Stacked units on a school robot are held down by hooks, and this part locks one hook. It turns 50° about a post under a unit's or the deck's top wall. The wall's underside is zero, and it supports the part out to 6.8 mm from the axis.

The post is 5 mm across and ends at zero in two 100° dogs, 1.2 mm long, one on each side of the locking direction. A 2.2 mm screw comes up its middle from below.

The hook's lip has its upper face at -2.45 mm and spans 10.6 to 13.1 mm from the axis, where its stem begins. Spring contacts may hold the lip 0.5 mm high when the part arrives.

When someone lifts the robot by a unit, each lip pulls up with 30 N. Half of the latches turn one way and half the other, and we want a single piece for both: 16,000 a year.

Both directions of turn from one piece means a symmetrical arm. It is 6.6 mm wide and 2.4 mm thick, with a ramp along each lower edge, 1.2 mm across and 0.7 mm high. Whichever edge leads, it catches a lip that stands 0.5 mm high and draws it down.

The arm reaches 12.6 mm at its top and 12.56 mm at its underside. That gives 1.96 mm of overlap on the lip and leaves 0.5 mm to the hook's stem.

The lip pulls about 4.8 mm beyond the wall's support, so 30 N gives 144 N mm, about 27 MPa at that section. Zinc bears that easily, and die casting suits 16,000 small pieces with ramps and sockets. Straight sides, end, sockets and hole would drag in the die, so all have 1° of draft: the outside narrows downward from zero, by 0.04 mm a side, and the sockets and hole widen upward.

The hub is 6.6 mm across. Two sockets, 1.3 mm deep, fit the dogs with 0.05 mm of play at the floor, so the dogs carry the turning load. The screw passes through a 2.4 mm hole and holds the cam up; in that lift it takes about 144 / 6.8 = 21 N.

CAD program (CadQuery, mm):

```python
"""Latch cam. Its arm points along +x; z = 0 bears on the wall's underside."""

import math
import cadquery as cq

DRAFT = 1  # of all walls along the die's draw; the die parts at z = 0
SMALL_CLEAR = 2.4
POST_D, DOG_ARC, DOG_H = 5, 100, 1.2  # two dogs on the post's end drive the cam
CAM_R = 3.3
CAM_REACH = 12.6
CAM_T = 2.4
CAM_RAMP = (1.2, 0.7)


def polar(r, angle):
    return r * math.cos(math.radians(angle)), r * math.sin(math.radians(angle))


def lean(height):
    """How far a drafted wall moves over a height."""
    return height * math.tan(math.radians(DRAFT))


def drafted(foot, height):
    """A round post or hole that hangs from zero; foot is its radius at the bottom, and it widens upward."""
    return cq.Workplane(
        obj=cq.Solid.makeCone(foot, foot + lean(height), height, pnt=cq.Vector(0, 0, -height))
    )


def both_sides(points):
    """An outline from its half at +x."""
    return [*points, *[(-x, y) for x, y in reversed(points)]]


def sockets(play):
    """Room for the two dogs of a post, to each side of a cam that points along +x, grown by play at its floor."""
    deep, half = DOG_H + 0.1, 90 - DOG_ARC / 2 - math.degrees(2 * play / POST_D)
    # what stands between the dogs narrows upward
    wedge = (
        cq.Workplane("XY", origin=(0, 0, -deep))
        .polyline([(0, 0), polar(POST_D, -half), polar(POST_D, half)])
        .close()
        .extrude(deep + 0.1, taper=DRAFT)
    )
    return (
        drafted(POST_D / 2 + play, deep)
        .cut(wedge)
        .cut(wedge.rotate((0, 0, 0), (0, 0, 1), 180))
    )


run, rise = CAM_RAMP
side = CAM_R - lean(CAM_T - rise)  # half width where the ramps begin
result = (
    cq.Workplane("YZ")  # a ramp on each side rides onto the hook
    .polyline(both_sides([(side - run, -CAM_T), (side, rise - CAM_T), (CAM_R, 0)]))
    .close()
    .extrude(CAM_REACH + 1)
    .intersect(drafted(CAM_REACH - lean(CAM_T), CAM_T))  # rounds the arm's end
    .union(drafted(CAM_R - lean(CAM_T), CAM_T))
    .cut(sockets(0.05))
    .cut(drafted(SMALL_CLEAR / 2, CAM_T))
)
```
